Six air tubes run side by side along the forearm of an inflatable arm. The middle two tend to drift apart next to the strap that holds the bundle. Something has to keep these two together.

- The tubes are 6 mm in diameter, with their centres 6.8 mm apart.
- Their undersides are about 2 mm above the forearm's cloth.
- The other tubes lie 6.8 mm further out on each side, so less than 1 mm is free between neighbours.
- The only load is the tubes' own springiness.
- The technician must be able to take it off by hand when a tube is changed, and put on a new one without tools.
- One on each arm, so five a year.

With under 1 mm between the tubes, a clip or cable tie won't pass. Paper masking tape 0.2 mm thick will, and it tears off by hand when a tube is changed.

The piece is 10 mm wide and about 26 mm long. It bridges the top of both tubes and runs 160° round the outside of each, with 1 mm left over at the ends. That takes it well under the tubes, so they can't spread, and it needs no closed loop through the narrow space above the forearm.

The strip is torn to length from a 10 mm roll and pressed on, both by hand.

CAD program (FreeCAD, mm):

```python
"""Tape flag."""

import math
import FreeCAD as App
import Part
from FreeCAD import Vector

PAPER = 0.2
FLAG_WIDTH = 10
BUNDLE_STEP = 6.4
BUNDLE_RADIUS = 61.2
TUBE_D = 6


def turned(vector, angle):
    """The vector turned in the XZ plane, from +x towards +z."""
    return App.Rotation(Vector(0, -1, 0), angle).multVec(vector)


def strip_line(steps, thickness, level):
    """Edges along a strip at a level over its underside, which starts at the origin. A step is a length, or (angle, inside radius)."""
    point, way, edges = Vector(0, 0, level), Vector(1, 0, 0), []
    for step in steps:
        if isinstance(step, tuple):
            angle, radius = step
            centre = point + turned(way, 90) * (radius + thickness - level if angle > 0 else -radius - level)
            middle, end = (centre + turned(point - centre, angle * share) for share in (0.5, 1))
            edges.append(Part.Arc(point, middle, end).toShape())
            point, way = end, turned(way, angle)
        else:
            end = point + way * step
            edges.append(Part.LineSegment(point, end).toShape())
            point = end
    return edges


FLAG_STEPS = (BUNDLE_RADIUS * math.sin(math.radians(BUNDLE_STEP / 2)), (-160, TUBE_D / 2), 1)
steps = FLAG_STEPS
width = FLAG_WIDTH
thickness = PAPER
both_ways = True

under, over = strip_line(steps, thickness, 0), strip_line(steps, thickness, thickness)
start = Part.LineSegment(over[0].Vertexes[0].Point, under[0].Vertexes[0].Point).toShape()
end = Part.LineSegment(under[-1].Vertexes[-1].Point, over[-1].Vertexes[-1].Point).toShape()
profile = Part.Face(Part.Wire(under + [end] + over[::-1] + [start]))
piece = profile.translated(Vector(0, -width / 2, 0)).extrude(Vector(0, width, 0))
if both_ways:
    piece = piece.fuse(piece.mirror(Vector(0, 0, 0), Vector(1, 0, 0))).removeSplitter()

result = piece
Part.show(result)
```
